Children will handle this: the housing of a plug-in battery for a toy quadcopter, open below and later closed by a lid. One goes with each of 200,000 toys a year.

Inside go a pouch cell, 20 x 36.5 x 10 mm, which needs 1 mm to swell, and an upright board, 20.6 x 10 x 0.8 mm, across the nose. The board carries a blade socket and a USB socket 7.5 x 2.5 mm, both facing up, the USB socket 4.9 mm left of the middle. Its charge lamp looks to the nose, 8 mm left of the board's middle and 3 mm below it.

The bay, measured from its roof and the inner face of its front wall:
- 24.8 mm wide, 44.5 mm long
- two windows in the front wall, 3.8 mm wide at 8.2 mm either side of the middle, from the roof down to 1.6 mm
- a square latch at the tail, 7.2 mm wide, its upper face 12.4 mm down, its tip 43.4 mm back
- two live blades, 0.6 x 2.4 mm, 4.75 and 2.25 mm right of the middle, centred 1.6 mm back, tips 4 mm down

The battery hooks in at the front and swings up through 20 degrees. In a fall it pulls with 29 N. No coin may reach the contacts.

Hooks, slots and a thin shell in one piece make this an ABS injection moulding, with 1.2 mm walls, which the draft thins to 1 mm at the rim, and a 1.1 mm top. At 23.4 x 44.1 x 12.2 mm it leaves 0.2 mm to the bay's ends and to the latch. Short rails of 0.5 mm guide its sides.

Two toes stick out 1.3 mm and enter the windows. Their tops slope by 20 degrees, the angle at which they enter. Nearly half the fall load, 13 N over two toes, gives about 6 MPa at their roots.

The room inside is 11.1 mm high, so the cell keeps its 1 mm for swelling under the tape. Pairs of ribs form slots for the board, and a cross wall keeps the cell off its solder tails.

The blade slots narrow from 1.5 mm at the top to 1 mm, which keeps most coins out; the socket's own slots must stop the thinnest. They open to top and nose so that the blades can enter on the swing. The charging window is in the top, which the bay covers in flight. A notch in the nose shows the charge lamp.

The model, in build123d:

```python
"""Battery case. Open below; the nose points to -y, the left side to +x. The bay's roof is at z = 18.8, the inner face of its front wall at y = -14.9."""

import math
from build123d import *

SIDES = (1, -1)  # left, right
DRAFT = 1  # of the hard plastics
FIT = 0.2  # play between mouldings
HEADER_AT = (-3.5, -12.75)
KNIFE = (0.6, 2.4)
KNIFE_PITCH = 2.5
TRAY_Z = 18.8
PACK_W, PACK_Y, PACK_H, PACK_WALL, PACK_TOP, PACK_DRAFT = 23.4, (-14.7, 29.4), 12.2, 1.2, 1.1, 0.5
PACK_RIM_Z, PACK_CEILING_Z = TRAY_Z - PACK_H, TRAY_Z - PACK_TOP
PACK_RAIL, PACK_RAIL_Y = 0.5, (-5.5, 11)
TOE_X, TOE_W, TOE_L, TOE_Z, PACK_SWING = 8.2, 3.4, 1.3, 17.4, 20  # two toes hook into the bay, and the tail swings up so many degrees
LID_LIP = 0.9
CARD_T = 0.8
CARD_Y = -10.1
CARD_Z = 12.6
KNIFE_SLOT_Z = 14
USB = (7.5, 5, 2.5)
USB_X = 4.9
CHARGE_LAMP, CHARGE_LAMP_W, SHIELD_Z = (8, -3), 1.4, 12.6  # the lamp on that board, its notch in the case, lower edge of the wall between solder tails and cell


def tan(degrees):
    return math.tan(math.radians(degrees))


def block(x, y, width, length, z0, z1, draft=DRAFT, radius=0):
    """A drafted block, width by length at z0, narrowing toward z1."""
    high, way = abs(z1 - z0), math.copysign(1, z1 - z0)
    less = high * tan(draft)
    solid = Solid.make_wedge(width, high, length, less, less, width - less, length - less, Plane((x - width / 2, y + way * length / 2, z0), (1, 0, 0), (0, -way, 0)))
    return solid.fillet(radius, solid.edges().group_by(Axis.Z)[1]) if radius else solid


def knives():
    """Where the battery connector's blades stand in x: plus, minus."""
    return [HEADER_AT[0] - s * KNIFE_PITCH / 2 for s in SIDES]


def knife_slots():
    front, rear = PACK_Y[0] - 0.5, CARD_Y - CARD_T - 0.5
    return [block(x, (front + rear) / 2, KNIFE[0] + 2 * FIT, rear - front, KNIFE_SLOT_Z, TRAY_Z + 1, -3) for x in knives()]


length, middle, half = PACK_Y[1] - PACK_Y[0], sum(PACK_Y) / 2, PACK_W / 2
with BuildPart() as part:
    add([block(0, middle, PACK_W, length, TOE_Z, z, PACK_DRAFT, 1.4) for z in (PACK_RIM_Z, TRAY_Z)])
    chamfer(part.edges().group_by(Axis.Z)[-1], 0.3)
    add([block(s * half, sum(PACK_RAIL_Y) / 2, 2 * PACK_RAIL, PACK_RAIL_Y[1] - PACK_RAIL_Y[0], TOE_Z, TRAY_Z) for s in SIDES])
    for s in SIDES:
        with BuildSketch(Plane.YZ.offset(s * TOE_X)):
            root, tip = PACK_Y[0] + 0.4, PACK_Y[0] - TOE_L
            Polygon((root, TRAY_Z), (tip, TRAY_Z - (root - tip) * tan(PACK_SWING)), (tip, TOE_Z), (root, TOE_Z), align=None)
        extrude(amount=TOE_W / 2, both=True)
    add(block(0, middle, PACK_W - 2 * PACK_WALL, length - 2 * PACK_WALL, PACK_CEILING_Z, PACK_RIM_Z - 1, -PACK_DRAFT, 0.5), mode=Mode.SUBTRACT)
    ribs = [(CARD_Y - CARD_T - 0.65, 1.1), (CARD_Y + 0.85, 1.5)]  # before and behind the board
    add([block(s * (half - 1.4), y, 1.6, thick, PACK_CEILING_Z + 0.1, PACK_RIM_Z + LID_LIP + FIT, PACK_DRAFT) for s in SIDES for y, thick in ribs])
    add(block(0, CARD_Y + 1.05, PACK_W - 2 * PACK_WALL - 1, PACK_TOP, PACK_CEILING_Z + 0.1, SHIELD_Z, PACK_DRAFT))  # stops the cell; its leads pass under it
    add(knife_slots(), mode=Mode.SUBTRACT)
    add(block(CHARGE_LAMP[0], PACK_Y[0] + PACK_WALL / 2, CHARGE_LAMP_W, PACK_WALL + 1, CARD_Z + CHARGE_LAMP[1] + 1, PACK_RIM_Z - 1, -DRAFT), mode=Mode.SUBTRACT)
    add(block(USB_X, CARD_Y - CARD_T - USB[2] / 2, USB[0] + 2 * FIT, USB[2] + 2 * FIT, PACK_CEILING_Z, TRAY_Z, -DRAFT, 0.5), mode=Mode.SUBTRACT)

result = part.part
```
